A milling machine's knee climbs the column and carries saddle, table and work. Positions in mm: y forward from the column's way face, z up from the cross screw's axis.
1. Column: 55 degree dovetail, 246 wide at the root, 33 high, with a 12 mm taper gib.
2. Saddle: travels 210 on a 55 degree dovetail, 164 wide at its root on z 0, 22 high. Its nut, 58 wide and 60 long, hangs round the cross screw and sweeps y 85 to 355.
3. Lifting screw: upright at y 190, bearings 51205 and 6205, 7,000 N.
4. Crank shaft: from the lifting screw at z -64, 25 degrees to the left, two 6205.
5. At the lowest position a fixed pedestal, 92 across, surrounds the lifting screw up to z -165.
6. Drilling: 3,000 N down, up to y 510. Saddle, table and work: 2,700 N, up to y 390.
7. 200 a year; few fitters.
8. Bolted on: in front the cross screw's bracket and a stop arm; on the left the saddle's scale; on the right a button box and, beside the column, a scale reader; on top, at the column, wipers and a way cover.

The loads hang in front of the lifting screw, so they tip the knee: 3,000 x 0.32 + 2,700 x 0.20 = 1,500 N m. The way on the column is 324 mm long, which puts at least 1,500 / 0.324 = 4,600 N on its ends. The body is 342 mm deep at the column and only 142 mm at the front, because the bending falls off forward.

A stiff hollow box with ways and bosses suits sand-cast GJL-300, here with 10 mm side walls, and 16 mm at the column, round one core. The underside is open, since the pedestal enters by about 136 mm at the lowest position. A 12 mm bridge inside, with a 76 mm boss, holds the lifting screw's bearings above it.

The cross screw lies in a channel under the saddle's dovetail. A slot in the top lets the nut through. It is 270 mm long, the travel plus the nut, so its ends also stop the saddle.

The ways are milled, and only the face on the column is scraped, which spares the fitters.

The model, in FreeCAD:

```python
"""Knee. Here y points back to the column, against the brief's y, so the knee's front is at y -535; x points to the operator's right."""

import FreeCAD as App
import Part
from FreeCAD import Vector
from math import radians, sin, tan

X, Y, Z = Vector(1, 0, 0), Vector(0, 1, 0), Vector(0, 0, 1)
SEAT = 0.01
BORE_GRIP = 0.02
DRAFT, STOCK, SKIN, CORNER = 1.05, 4, 2, 6  # castings: degrees, machining stock on large and small ones, inside radius
OILER, OIL_GROOVE = 6, (4, 1)
FLANK = 1 / tan(radians(55))  # dovetails of 55 degrees
LAND, WAY_LIP, WAY_RUN_OUT = 3, 0.2, 30  # the blunt edge of a dovetail, that of a hollow one as a share of its height, and how far its cutter runs past the ends
GIB_THICK, GIB_TAPER, GIB_INSET, GIB_SEAT = 12, 1 / 75, 8, 4.5
GIB_SCREW_L = 30
GIB_SCREW_OFF = 8
GIB_RECESS = 19
CLAMP_LENGTH, CLAMP_SWING, CLAMP_PITCH = 48, 60, 1.5
WALL = 10
LIFT_Y = -190
WAY_ROOT = 123
WAY_HIGH = 33
KNEE_FRONT = -535
KNEE_HALF = 141
KNEE_WAIST = 114
KNEE_FLANK = 172
KNEE_NOSE, KNEE_DEEP, KNEE_HEEL, KNEE_STOP_Z = -142, -342, -100, -320
KNEE_PADS = ((-470, -100), (-505, -420))  # y of the pads for the cross scale and the button box
CROSS_RANGE = (-50, 160)
CROSS_ROOT, CROSS_HIGH = 82, 22
BRIDGE_ZS = (-140, -104)
CRANK_Z = -64
CRANK_ANGLE = 25
CRANK_INNER = 64
CRANK_BOSS = 372
CRANK_SHOULDER = 48
SADDLE_Y = -340
KNEE_GROOVE_L = 270
NUT_HALF = 25
CROSS_NUT_Y = 60
NUT_END = 35
NUT_SLOT = (SADDLE_Y + CROSS_NUT_Y + CROSS_RANGE[0] - NUT_HALF, SADDLE_Y + CROSS_NUT_Y + CROSS_RANGE[1] + NUT_END)  # its ends stop the saddle; it stays covered over the whole travel
NUT_SLOT_HALF = 50
WIPER_T = 4
KNEE_BOX_AT = (156, -518, -182)
KNEE_BOX_SIZE = (84, 172, 110)
CROSS_SCALE = 220
COVER_T = 1.21
TIE_SEAT = 23


def at(point=(0, 0, 0), way=Z, turn=0):
    """A place whose z points along way, turned about it."""
    way = Vector(way).normalize()
    side = Y if abs(way.x) > 0.99 else X
    across = (side - way * side.dot(way)).normalize()
    return App.Placement(Vector(point), App.Rotation(across, way.cross(across), way, "ZXY") * App.Rotation(Z, turn))


def shift(x, y, z):
    return App.Placement(Vector(x, y, z), App.Rotation())


def ring(place, circle, count, start=0):
    """Places on a bolt circle."""
    return [place * at(turn=start + 360 * k / count) * shift(circle / 2, 0, 0) for k in range(count)]


def grid(place, us, vs):
    return [place * shift(u, v, 0) for v in vs for u in us]


def lifted(places, height):
    return [place * shift(0, 0, height) for place in places]


def mirrored(half):
    """A whole outline from its right half."""
    return [*half, *((-u, v) for u, v in reversed(half))]


def outline(points, r=0, z=0):
    """A closed wire at height z, its corners rounded."""
    corners = [Vector(u, v, z) for u, v in points]
    if not r:
        return Part.makePolygon(corners + corners[:1])
    bends = []
    for before, corner, after in zip(corners[-1:] + corners[:-1], corners, corners[1:] + corners[:1]):
        u, v = (before - corner).normalize(), (after - corner).normalize()
        half = u.getAngle(v) / 2
        reach = r / tan(half)
        middle = (u + v).normalize() * (r / sin(half) - r)
        bends.append((corner + u * reach, corner + middle, corner + v * reach))
    edges = []
    for bend, following in zip(bends, bends[1:] + bends[:1]):
        edges += [Part.Arc(*bend).toShape(), Part.makeLine(bend[2], following[0])]
    return Part.Wire(edges)


def oblong(us, vs):
    return [(us[0], vs[0]), (us[1], vs[0]), (us[1], vs[1]), (us[0], vs[1])]


def prism(place, points, length, r=0):
    """An outline, extruded along the place's z."""
    return Part.Face(outline(points, r)).extrude(Z * length).transformed(place.toMatrix())


def block(xs, ys, zs):
    """A block between limits."""
    xs, ys, zs = sorted(xs), sorted(ys), sorted(zs)
    return Part.makeBox(xs[1] - xs[0], ys[1] - ys[0], zs[1] - zs[0], Vector(xs[0], ys[0], zs[0]))


def slope(height):
    return abs(height) * tan(radians(DRAFT))


def inset(points, by):
    """An anticlockwise outline moved inward."""
    corners = [Vector(u, v, 0) for u, v in points]
    ways = [(b - a).normalize() for a, b in zip(corners, corners[1:] + corners[:1])]
    moved = [c + Z.cross(u + v) * (by / (1 + u.dot(v))) for c, u, v in zip(corners, ways[-1:] + ways[:-1], ways)]
    return [(p.x, p.y) for p in moved]


def drafted(z, points, height, r=0, edge=0):
    """An outline that narrows as it rises (or sinks) from z; edge rounds its far end."""
    lump = Part.makeLoft([outline(points, r, z), outline(inset(points, slope(height)), r, z + height)], True, True)
    if edge:
        lump = lump.makeFillet(edge, [e for e in lump.Edges if abs(e.CenterOfMass.z - z - height) < 0.01])
    return lump


def holes(places, *steps):
    """At each place, diameters to their depths along -z; a negative depth is a counterbore above it."""
    return [
        Part.makeCylinder(d / 2, abs(depth)).transformed(place.toMatrix())
        for d, depth in steps
        for place in lifted(places, -max(depth, 0))
    ]


def slot(place, length, width, depth):
    """A round-ended slot along the place's x, cut along its -z."""
    r, end = width / 2, length / 2
    a, b, c, d = Vector(r - end, -r, 0), Vector(end - r, -r, 0), Vector(end - r, r, 0), Vector(r - end, r, 0)
    wire = Part.Wire([
        Part.makeLine(a, b),
        Part.Arc(b, Vector(end, 0, 0), c).toShape(),
        Part.makeLine(c, d),
        Part.Arc(d, Vector(-end, 0, 0), a).toShape(),
    ])
    return Part.Face(wire).extrude(Z * -depth).transformed(place.toMatrix())


def turned(place, profile):
    """An outline of (radius, z), revolved about the place's z."""
    points = [Vector(r, 0, z) for r, z in profile]
    face = Part.Face(Part.makePolygon(points + points[:1]))
    return face.revolve(Vector(0, 0, 0), Z, 360).transformed(place.toMatrix())


def stepped(place, start, *steps, lead=0):
    """Diameters, each up to its z; lead, if given, chamfers both ends."""
    points, low = [], start
    for d, z in steps:
        points += [(d / 2, low), (d / 2, z)]
        low = z
    if lead:
        (r0, z0), (r1, z1) = points[0], points[-1]
        points = [(r0 - lead, z0), (r0, z0 + lead), *points[1:-1], (r1, z1 - lead), (r1 - lead, z1)]
    return turned(place, [(0, start), *points, (0, low)])


def beside_dovetail(root, high, side):
    """What is milled away at one side of a dovetail."""
    wide = root + (high - LAND) * FLANK
    return [(side * u, v) for u, v in [(root, 0), (wide, high - LAND), (wide, high + 10), (root + 110, high + 10), (root + 110, 0)]]


def gib_at(way):
    return way[0] * shift(way[1], 0, 0)


def gib_screws(way):
    y, length = way[2] / 2 + 1, way[3]
    return [gib_at(way) * at((y * FLANK + GIB_THICK - z * GIB_TAPER + GIB_SCREW_OFF, y, z), out) for z, out in ((GIB_INSET, -Z), (length - GIB_INSET, Z))]


def clamps(way):
    """The clamp screws' tips, slackened."""
    return [gib_at(way) * at((y * FLANK + GIB_SEAT + CLAMP_PITCH * CLAMP_SWING / 360, y, z), X) for y, z in way[4]]


def way_section(way, z):
    """The hollow dovetail, with blunt lips and a relief groove in each corner."""
    root, high, gib = way[1], way[2], GIB_THICK - z * GIB_TAPER
    lip, foot, end = WAY_LIP * high, high - LAND, (high + 1) * FLANK
    half = [(lip * FLANK, 0), (lip * FLANK, lip), (foot * FLANK, foot), (end, foot), (end, high)]
    return [*((root + gib + u, v) for u, v in half), *((-root - u, v) for u, v in half[::-1])]


def way_room(way):
    """The hollow dovetail, tapered on the gib's side, with the holes for its screws."""
    room = Part.makeLoft([outline(way_section(way, z), 0, z) for z in (-WAY_RUN_OUT, way[3] + WAY_RUN_OUT)], True, True)
    return [
        room.transformed(way[0].toMatrix()),
        *holes(lifted(gib_screws(way), -8), (GIB_RECESS, -GIB_INSET - 8 - STOCK), (8, GIB_SCREW_L - 2)),
        *holes(lifted(clamps(way), -GIB_SEAT), (10, -CLAMP_LENGTH - GIB_SEAT)),
    ]


KNEE_WAY = (at(Y * WAY_HIGH, -Z), WAY_ROOT, WAY_HIGH, 324, [(17, 150)])
CRANK = at((0, LIFT_Y, CRANK_Z), App.Rotation(Z, -90 - CRANK_ANGLE).multVec(X), 90)  # from the lifting screw's axis, x up
LIFT = at(Y * LIFT_Y)
KNEE_STOP = at((0, -15, KNEE_STOP_Z), -Y)
CRANK_SCREWS = ring(shift(0, 0, 8), 64, 3, 60)
CROSS = at(Y * KNEE_FRONT, -Y)  # on the knee's front, z toward the operator
CROSS_BRACKET_SCREWS = grid(shift(0, 0, 13), (-42, 42), (-30,))
CROSS_DOWELS = grid(at(), (-45, 45), (6,))
KNEE_OILERS, KNEE_WIPER_SCREWS = grid(at(), (-121, 121), (-8,)), grid(shift(0, 0, WIPER_T), (-16, 16), (0,))
KNEE_GROOVES = [at((p.Base.x, 0, -160), Y, 90) for p in KNEE_OILERS]
KNEE_EYES = grid(shift(0, 0, CROSS_HIGH), (-72, 72), (-200,))
COVER_FOOT_SCREWS = grid(shift(0, 0, CROSS_HIGH + WIPER_T), (-45, 45), (-9,))
CROSS_SCALE_AT = at((-KNEE_WAIST - 2, SADDLE_Y + sum(CROSS_RANGE) / 2, -159), -X, 180)
KNEE_HEAD_AT = at((KNEE_FLANK + 12, 75, -270), X, -90)
READER_POSTS = grid(shift(0, 0, -12), (-20, 20), (-79,))
CROSS_COVER_SCREWS = grid(shift(0, 0, COVER_T), (-170, 0, 170), (33,))
STOP_ARM_SCREWS = grid(CROSS * shift(0, 0, 8), (128,), (-52,))
KNEE_BOX = at(KNEE_BOX_AT, -Y)
KNEE_BOX_SCREWS = [at((4 - KNEE_BOX_SIZE[0] / 2, 62, z), X) for z in (-25, -85)]


def scale_screws(length):
    return grid(shift(0, 0, 18), (-(length + 115) / 2, (length + 115) / 2), (2.8,))


KNEE_MOUNTS = [at((side * (KNEE_WAIST - 4.5), y, z), X * side) for side, y, z in ((-1, -200, -272), (1, -150, -262))]


def knee_levels(wall, back, front):
    """The knee's plan from the parting down, inside a wall of this thickness."""
    levels = []
    for z, half in ((CRANK_Z, KNEE_HALF), (-72 + wall / 2, KNEE_HALF), (-95 + wall / 2, KNEE_WAIST), (KNEE_DEEP, KNEE_WAIST)):
        by = slope(z - CRANK_Z)
        end = 0 if wall else by
        levels.append(outline(oblong((wall + by - half, half - by - wall), (front + end, back - end)), 8, z))
    return levels


def under_knee():
    return prism(at(X * -KNEE_HALF, X), [(KNEE_FRONT - 20, KNEE_NOSE), (KNEE_FRONT, KNEE_NOSE), (KNEE_HEEL, KNEE_DEEP), (KNEE_FRONT - 20, KNEE_DEEP)], 2 * KNEE_HALF)


def knee_form():
    """Cast with the cross ways down; the flask parts through the crank shaft's boss."""
    up, down, front = STOCK - CRANK_Z, -KNEE_WAY[3] - CRANK_Z, KNEE_FRONT + SKIN
    by = slope(down)
    back, flank = STOCK + by, KNEE_FLANK + by
    form = Part.makeLoft(knee_levels(0, back, front), True, True)
    form = form.fuse(drafted(CRANK_Z, oblong((-KNEE_HALF, KNEE_HALF), (front, back)), up, 8))
    form = form.fuse(drafted(-80, oblong((-KNEE_WAIST - 6, 0), KNEE_PADS[0]), -95, 4))
    form = form.fuse(drafted(-80, oblong((0, KNEE_WAIST + 4), KNEE_PADS[1]), -55, 4))
    form = form.cut(under_knee())
    for height in (up, down):
        form = form.fuse(drafted(CRANK_Z, mirrored([(flank, -24 - by), (flank, WAY_HIGH + SKIN + by), (WAY_ROOT - 9, WAY_HIGH + SKIN + by), (WAY_ROOT - 9, back - 1)]), height, 10))
    form = form.fuse(drafted(0, oblong((-CROSS_ROOT - 18, CROSS_ROOT + 18), (front + slope(CRANK_Z), STOCK)), CROSS_HIGH + STOCK))
    for xs, top in (((-62, 62), CROSS_HIGH + STOCK), ((112, KNEE_HALF - 1), -36)):  # pads of the cross bracket and the stop arm
        form = form.fuse(drafted(CRANK_Z, oblong(xs, (KNEE_FRONT - STOCK, KNEE_FRONT + 14)), top - CRANK_Z))
    return form.fuse(turned(CRANK, [(0, 262), (46, 262), (46, CRANK_BOSS - 22), (39, CRANK_BOSS + STOCK), (0, CRANK_BOSS + STOCK + 2)]))


def knee_hollow():
    """Open underneath, with a bridge for the lifting screw and the crank shaft"""
    front, half = KNEE_FRONT + 16, KNEE_HALF - WALL
    core = Part.makeLoft(knee_levels(WALL, -16, front), True, True)
    core = core.fuse(drafted(CRANK_Z, oblong((-half, half), (front, -16)), -WALL - CRANK_Z, 8, 5))
    core = core.cut(under_knee())
    cell = block((-56, 56), (front + 8, -30), (-30, 14))
    core = core.fuse(cell.makeFillet(CORNER, cell.Edges))
    core = core.fuse(prism(at(), oblong((STOCK - NUT_SLOT_HALF, NUT_SLOT_HALF - STOCK), (NUT_SLOT[0] + STOCK, NUT_SLOT[1] - STOCK)), CROSS_HIGH + STOCK, 12))
    for solid in (
        prism(at(X * -KNEE_WAIST, X), oblong((LIFT_Y - 100, LIFT_Y + 45), (BRIDGE_ZS[0], BRIDGE_ZS[0] + 12)), 2 * KNEE_WAIST, 4),
        stepped(LIFT, BRIDGE_ZS[0] - 4, (76, BRIDGE_ZS[1]), lead=2),
        stepped(CRANK, CRANK_INNER - 4, (72, CRANK_INNER + 20)),
        prism(CRANK * shift(0, 0, CRANK_INNER - 4), oblong((BRIDGE_ZS[0] + 2 - CRANK_Z, 0), (-30, 30)), 24),
        stepped(CRANK, 262, (92, CRANK_BOSS), lead=4),
        *holes(STOP_ARM_SCREWS, (26, 38)),
    ):
        core = core.cut(solid)
    return core.fuse(stepped(CRANK, CRANK_INNER - 8, (42, CRANK_BOSS + STOCK + 2)))


form, hollow = knee_form(), knee_hollow()

# what the machining leaves
machined = block((-2 * KNEE_FLANK, 2 * KNEE_FLANK), (2 * KNEE_FRONT, WAY_HIGH), (KNEE_DEEP, CROSS_HIGH))
machined = machined.cut(block((-70, KNEE_FLANK), (KNEE_FRONT - 10, KNEE_FRONT), (CRANK_Z - 1, CROSS_HIGH)))
for side, x, top in ((-1, KNEE_WAIST + 2, -112), (1, KNEE_WAIST, -95)):
    machined = machined.cut(prism(at(Y * WAY_HIGH, -Y), beside_dovetail(CROSS_ROOT, CROSS_HIGH, side), WAY_HIGH - KNEE_FRONT))
    machined = machined.cut(block((side * x, side * KNEE_HALF), KNEE_PADS[side > 0], (-180, top)))
for room in way_room(KNEE_WAY):
    machined = machined.cut(room)
machined = machined.cut(prism(at(), oblong((-NUT_SLOT_HALF, NUT_SLOT_HALF), NUT_SLOT), CROSS_HIGH, 12))
machined = machined.cut(stepped(CRANK, CRANK_INNER - 5, (CRANK_SHOULDER, CRANK_INNER), (52 - SEAT, CRANK_BOSS), (84, CRANK_BOSS + 20)))
machined = machined.cut(stepped(LIFT, BRIDGE_ZS[0] - 5, (47 - BORE_GRIP, BRIDGE_ZS[0]), (36, BRIDGE_ZS[1] - 15), (52 - SEAT, BRIDGE_ZS[1])))
machined = machined.cut(holes(KNEE_OILERS, (OILER - SEAT, 8), (3.5, 34)))
for place in KNEE_GROOVES:
    machined = machined.cut(slot(place, KNEE_GROOVE_L, *OIL_GROOVE))
    machined = machined.cut(Part.makeCylinder(1.5, 8, Vector(place.Base.x, 0, -30), -Y))
machined = machined.cut([
    *holes(COVER_FOOT_SCREWS, (4, 16)),
    *holes([CROSS], (29, 30)),
    *holes([KNEE_STOP * shift(0, 0, 1)], (12, 16)),
    *holes(KNEE_EYES, (12, 24)),
    *holes([CROSS_SCALE_AT * p for p in scale_screws(CROSS_SCALE)], (4, 36)),
    *holes([CROSS_SCALE_AT * p for p in CROSS_COVER_SCREWS], (4, 12.5)),
    *holes([CRANK * shift(0, 0, CRANK_BOSS) * p for p in CRANK_SCREWS], (5, 22)),
    *holes([CROSS * p for p in CROSS_BRACKET_SCREWS], (8, 34)),
    *holes(STOP_ARM_SCREWS, (8, 26)),
    *holes([CROSS * p for p in CROSS_DOWELS], (6 - SEAT, 14)),
    *holes([KNEE_BOX * p for p in KNEE_BOX_SCREWS], (6, 20)),
    *holes([KNEE_HEAD_AT * p for p in READER_POSTS], (4, 16), (12, -5)),
    *holes([place * p for place in KNEE_OILERS for p in KNEE_WIPER_SCREWS], (4, 16)),
    *holes(KNEE_MOUNTS, (4, 16), (TIE_SEAT, -8)),
])

result = form.cut(hollow).common(machined).removeSplitter()
Part.show(result)
```
